Each roller brush runs under a sheet hood; this plate closes its outer end and carries the drive. 40 a year. Origin on the floor below the roller's axis, u forward, z up.

- Hood corners: (−74, 42), (−95, 134), (−20, 122), (135, 72), (135, 45).
- Roller: 100 mm across, axis at z = 50. Its bearing housing has a 25 mm spigot and M5 screws at u ±21.5. It must come out downward, and slide 6 mm up and 1 mm down to fit and tighten the belt.
- Motor: axis (18.7, 138), 26 mm pilot, four M4 on a 26 mm square aligned with the line between the axes.
- Belt guard: 60 mm wide round both axes, M4 at (15.2, 87.7) and (1.5, 90.6).
- Rubber skirt: M4 at (−62, 36) and (−43, 36).

Dirt leaves ahead of the roller. Slab edges stand up to 10 mm. In use the head rests on a castor, 4 mm lower than drawn here, and as the bristles wear it is let down by up to 10 mm more. Belt pull reaches 250 N; knocks, 200 N.

One flat plate can hold roller and motor in line, so I cut it from 5 mm 5052, which also gives the M4 screws a usable thread. It is tumbled and welded to the hood. The small holes are drilled and tapped after that.

The outline stands a few millimetres outside the hood's back, top and front, as a ledge for the weld. Behind and under the roller it comes down to z = 26. With a new brush that is 22 mm above the paving; with a worn one let right down it is 12 mm, which clears a 10 mm edge by 2 mm. A foot at z = 22 would be only 8 mm up by then, and the edge would catch it by 2 mm. Letting the head down less would spare the plate too, but waste much of the brush.

Four stiff neighbours of the plate hang lower, at z = 20 to 22, and with the head let right down a 10 mm edge would still catch them by 2 to 4 mm. I have asked their designers to bring them up to z = 26 as well. Until that is done, the head may be let down by 5 mm at most, which keeps the lowest of them 11 mm above the paving. The belt guard, whose round end reaches z = 20, needs a flat underside there; with its 2.5 mm wall that leaves 3 mm under the belt. The bearing housing, 56 mm across behind the plate, needs a flat 23 mm below its axis, and the splash disc beside it must shrink from 56 to 46 mm: both are then at z = 26 with the belt tight. The inner plate needs the same foot as this one.

Ahead of the roller it stops at about 45, which leaves the way open for the dirt. A 60 mm wide tongue rises round the motor's axis and backs the belt guard.

The bearing housing sits in a slot 25.4 mm wide, open at the bottom, so the roller drops out without touching the motor. Its screws have slots from z = 49 to 56. Up, they slacken the belt; down, they tighten it. The motor's pilot has a fixed 26.2 mm hole, since only one end needs to move.

The model, in CadQuery:

```python
"""Outer plate. x is u, y the height above the floor."""

import math
import cadquery as cq

SIDES = (-1, 1)  # behind, ahead
PLATE = 5
CLEAR = {3: 3.4, 4: 4.5, 5: 5.5, 6: 6.6, 8: 9, 12: 13.5}
ROLLER_D = 100
ROLLER_Z, BELT_CENTRES, BELT_LEAN = ROLLER_D / 2, 90, 12
MOTOR_U, MOTOR_Z = BELT_CENTRES * math.sin(math.radians(BELT_LEAN)), ROLLER_Z + BELT_CENTRES * math.cos(math.radians(BELT_LEAN))
CUP_SPIGOT = 25
CUP_SCREW_U = 21.5
BELT_SET = (-1, 6)  # the housings go up to take the belt, which slides onto a pulley without flanges, and down to tighten it
BRUSH_MOTOR_PILOT = 26
BRUSH_MOTOR_SCREWS = [(x, y) for x in (-13, 13) for y in (-13, 13)]
GUARD_R = 30
GUARD_SCREWS = [(s * 7, 40) for s in SIDES]
PLATE_FOOT, OUTLET_Z = 26, 45  # the foot clears a 10 mm slab edge with the head 14 lower, and the plate is open ahead of the roller, where the dirt leaves
SKIRT_SCREWS = [(-62, 36), (-43, 36)]


def outline(corners):
    """A plate through the corners (x, y) or (x, y, radius)."""
    body = (
        cq.Workplane("XY", origin=(0, 0, -PLATE / 2))
        .polyline([c[:2] for c in corners])
        .close()
        .extrude(PLATE)
    )
    for x, y, radius in (c for c in corners if len(c) > 2):
        body = body.edges("|Z").edges(cq.selectors.NearestToPointSelector((x, y, 0))).fillet(radius)
    return body


def slot(body, a, b, width):
    """Draws a slot on the body's workplane, with its end arcs centred on a and b."""
    length = math.dist(a, b) + width
    angle = math.degrees(math.atan2(b[1] - a[1], b[0] - a[0]))
    return body.pushPoints([((a[0] + b[0]) / 2, (a[1] + b[1]) / 2)]).slot2D(length, width, angle)


def holes(body, points, d):
    return body.pushPoints(points).circle(d / 2).cutThruAll()


def on_belt_line(across, along):
    """(u, z) of a point that is measured from the roller toward its motor."""
    a = math.radians(BELT_LEAN)
    return across * math.cos(a) + along * math.sin(a), ROLLER_Z - across * math.sin(a) + along * math.cos(a)


def roller_seat(body):
    """The slot that a bearing housing slides up into, and the slots of its two screws."""
    low, high = (ROLLER_Z + z for z in BELT_SET)
    body = slot(body, (0, high), (0, -ROLLER_Z), CUP_SPIGOT + 0.4).cutThruAll()
    for s in SIDES:
        body = slot(body, (s * CUP_SCREW_U, low), (s * CUP_SCREW_U, high), CLEAR[5]).cutThruAll()
    return body


plate = outline([(-72, PLATE_FOOT, 8), (34, PLATE_FOOT, 8), (56, ROLLER_Z, 12), (138, OUTLET_Z, 4), (138, 75, 4), (-19, 125), (-99, 138, 3)])
plate = slot(plate, on_belt_line(0, GUARD_R / 2), (MOTOR_U, MOTOR_Z), 2 * GUARD_R).extrude(PLATE)  # its lower end stays above the foot
plate = roller_seat(plate)
plate = holes(plate, [(MOTOR_U, MOTOR_Z)], BRUSH_MOTOR_PILOT + 0.2)
plate = holes(plate, [on_belt_line(x, BELT_CENTRES + y) for x, y in BRUSH_MOTOR_SCREWS], CLEAR[4])
plate = holes(plate, [*(on_belt_line(*p) for p in GUARD_SCREWS), *SKIRT_SCREWS], 4)

result = plate
```
